- Purpose: closes a pair of bevel gears from below and holds the axle in its bearings, just above a dusty floor.
- Datum: floor, under the swivel's axis; axle along x at z = 11.
- Upper case: ends at z = 11, 19.2 mm (x) by 17.2 mm (y), with half bearings for the axle.
- Two hooks hang from it, 4.8 mm wide, outer faces at y = ±12.2, barbs 0.6 mm outward with their ledges at z = 9.35.
- Axle: 3 mm journals. Its gear is 13.8 mm across and ends at x = 8.2.
- Wheels: inner faces at x = ±9.8. The whole unit turns in a well of 18.6 mm radius.
- Load: in a jam the gear teeth push the axle down with about 6 N, and sideways, along y, with about 22 N.
- Fitted last, from below, without tools. Grease inside, hair outside.
- 200,000 pieces a year.

The cover is half of a bearing as well as a lid, so it is moulded in acetal, which runs greased against the steel axle.

It is a tub of 19.2 x 17.2 mm that continues the upper case, with walls of about 1.3 mm. Its floor is at z = 3.7 inside, 0.4 mm under the gear, and at z = 2.4 outside. Rounded lower edges give hair less to catch on.

Half bearings of 3.15 mm close round the axle. Two ears, 14 mm wide and 1.5 mm thick, reach out to a radius of 15.5 mm, clear of wheels and well. Each has a window through which a hook snaps; the barb then sits 0.15 mm under the ear. So the 6 N goes from the bearings through the ears into the hooks.

Two lips, 1.5 mm high, stand outside the upper case with 0.1 mm of play. They line up the bearing halves across the axle, and pass the cover's share of the sideways push to the upper case.

CAD program (FreeCAD, mm):

```python
"""Cage cover."""

import math
import FreeCAD as App
import Part
from FreeCAD import Vector

WALL = 1.5
RIB = 1.0
DRAFT = 1.0
FINE_DRAFT = 0.5  # on ribs, bores and guides
JOURNAL_BORE = 3.15
END_PLAY = 0.1
WHEEL_D = 22
TRACK = 24
WHEEL_HUB_W = 4.4
AXLE_Z, AXLE_L = WHEEL_D / 2, TRACK + WHEEL_HUB_W
DISC_D = 35.6
CASE_L, CASE_W, CASE_WALL, CASE_Z = 19.2, 17.2, 1.3, 2.4
CASE_HOOK_Y = 12.2
CASE_HOOK_W = 5
HOOK_WINDOW = 2.2
CASE_EAR_R, CASE_EAR_W, CASE_EAR_Z = 15.5, 14, AXLE_Z - WALL


def rectangle(length, width, z, radius=0):
    """A centred rectangular wire at z, with rounded corners if it has a radius."""
    x, y = length / 2, width / 2
    if not radius:
        corners = [Vector(-x, -y, z), Vector(x, -y, z), Vector(x, y, z), Vector(-x, y, z)]
        return Part.makePolygon(corners + corners[:1])
    arcs = []
    for sx, sy, start in ((1, -1, 270), (1, 1, 0), (-1, 1, 90), (-1, -1, 180)):
        centre = Vector(sx * (x - radius), sy * (y - radius), z)
        points = []
        for angle in (start, start + 45, start + 90):
            a = math.radians(angle)
            points.append(centre + Vector(radius * math.cos(a), radius * math.sin(a), 0))
        arcs.append(points)
    edges = []
    for i, points in enumerate(arcs):
        edges.append(Part.Arc(*points).toShape())
        edges.append(Part.LineSegment(points[2], arcs[(i + 1) % 4][0]).toShape())
    return Part.Wire(edges)


def slab(length, width, z0, z1, radius=0, draft=DRAFT):
    """A rib, block or pocket, length by width at z0, that narrows by its draft toward z1."""
    inset = abs(z1 - z0) * math.tan(math.radians(draft))
    start = rectangle(length, width, z0, radius)
    end = rectangle(length - 2 * inset, width - 2 * inset, z1, radius - inset if radius else 0)
    return Part.makeLoft([start, end], True, True)


def pair(shape, x=0, y=0):
    """A shape at its place and its twin, half a turn about z."""
    first = shape.translated(Vector(x, y, 0))
    return [first, first.rotated(Vector(0, 0, 0), Vector(0, 0, 1), 180)]


EAR_WINDOW_Y = CASE_HOOK_Y + 0.05 - HOOK_WINDOW / 2


def axle_bearing():
    return Part.makeCylinder(JOURNAL_BORE / 2, AXLE_L, Vector(-AXLE_L / 2, 0, AXLE_Z), Vector(1, 0, 0))


def make_cage_cover():
    cover = slab(CASE_L, CASE_W, AXLE_Z, CASE_Z, 2)
    cover = cover.makeFillet(1.8, [e for e in cover.Edges if e.CenterOfMass.z < CASE_Z + 0.01])
    ears = Part.makeCylinder(CASE_EAR_R, WALL, Vector(0, 0, CASE_EAR_Z))
    ears = ears.common(Part.makeBox(CASE_EAR_W, DISC_D, WALL, Vector(-CASE_EAR_W / 2, -DISC_D / 2, CASE_EAR_Z)))
    cover = cover.fuse(ears).removeSplitter()
    cover = cover.cut(slab(CASE_L - 2 * CASE_WALL, CASE_W - 2 * CASE_WALL, AXLE_Z, CASE_Z + CASE_WALL, 0.7, FINE_DRAFT))
    cover = cover.cut(axle_bearing())
    # Lips that locate it on the cage, and windows for the hooks
    lip = slab(CASE_EAR_W - 2, RIB, AXLE_Z, AXLE_Z + WALL, draft=2)
    cover = cover.multiFuse(pair(lip, y=CASE_W / 2 + END_PLAY + RIB / 2))
    window = slab(CASE_HOOK_W, HOOK_WINDOW, CASE_EAR_Z, AXLE_Z, draft=-DRAFT)
    for hole in pair(window, y=EAR_WINDOW_Y):
        cover = cover.cut(hole)
    return cover.removeSplitter()


result = make_cage_cover()
Part.show(result)
```
